- Inside a robot's balancer, this part gathers the push of two nested coil springs and passes it to a pull rod.
- Outer spring: 216 mm outside, 24 mm wire, up to 16 kN. Inner spring: 160 mm outside, 18 mm wire, up to 9 kN. Both must stay centred and apart.
- Rod: Ø50 through the middle. Its head, Ø64 × 14 mm, and a thrust washer, Ø66 × 3 mm, lie on the side away from the springs.
- A Ø90 buffer sleeve on the rod rests against the spring side.
- Barrel: cast bore of 226 mm, not to be touched. Its closed end comes to 22 mm behind the outer spring's seat.
- Stroke 193 mm, in a closed housing; 150 needed a year.

Every surface is round about one axis, so the piston is turned from a sawn disc of C45 and blackened.

At Ø220 it clears the cast barrel by 3 mm all round. Two steps carry the springs. A Ø166 pilot stands inside the outer spring and a Ø122 pilot inside the inner one, each with 1 mm of radial clearance. Each step is 14 mm high, so the springs cannot slide sideways into each other.

The ledge under the outer spring is 16 mm thick. That leaves 6 mm to the barrel's end.

A recess Ø67 and 17 mm deep takes the washer and the rod's head flush, so neither uses up that gap. In front of it 27 mm remain, where both springs bend the piston: (16 000 × 62.5 + 9000 × 37.5) / (2π × 33.5) = 6350 N mm per mm, or about 52 MPa.

The model, in CadQuery:

```python
"""Piston. The springs stand on its +Z side, and the outer one's seat is at z = -274.

z = 0 is the axis of the trunnions on which the barrel rocks; the constants count from there toward the barrel's closed end, which is -Z.
"""

import cadquery as cq

PULL_ROD = 50
PULL_HEAD_THICK = 14
PISTON, PISTON_FACE, PISTON_THICK, SPRING_STEP = 220, 274, 16, 14
PISTON_BACK = PISTON_FACE + PISTON_THICK
THRUST_WASHER = (51, 66, 3)
OUTER_SPRING, INNER_SPRING = (216, 24), (160, 18)  # outer diameter, wire

OUTER_PILOT, INNER_PILOT = [outer / 2 - wire - 1 for outer, wire in (OUTER_SPRING, INNER_SPRING)]

PULL_NECK = PISTON_BACK - PULL_HEAD_THICK
WASHER_SEAT = PULL_NECK - THRUST_WASHER[2]


def pilot(radius, z):
    """A step that centres a spring, chamfered at its +Z end."""
    return cq.Workplane("XY", origin=(0, 0, z)).circle(radius).extrude(SPRING_STEP).faces(">Z").edges().chamfer(2)


disc = cq.Workplane("XY", origin=(0, 0, -PISTON_BACK)).circle(PISTON / 2).extrude(PISTON_THICK).edges("%CIRCLE").chamfer(2)

body = (
    disc.union(pilot(OUTER_PILOT, -PISTON_FACE))
    .union(pilot(INNER_PILOT, SPRING_STEP - PISTON_FACE))
    .faces("<Z")
    .workplane()
    .cboreHole(PULL_ROD, THRUST_WASHER[1] + 1, PISTON_BACK - WASHER_SEAT)
)

# The rod's bore at the washer seat, then the mouths at the back and the front
body = body.edges("%CIRCLE").edges(cq.selectors.RadiusNthSelector(0)).edges("<Z").chamfer(0.5)
body = body.faces("<Z").edges(cq.selectors.RadiusNthSelector(0)).chamfer(1)
result = body.faces(">Z").edges(cq.selectors.RadiusNthSelector(0)).chamfer(1)
```
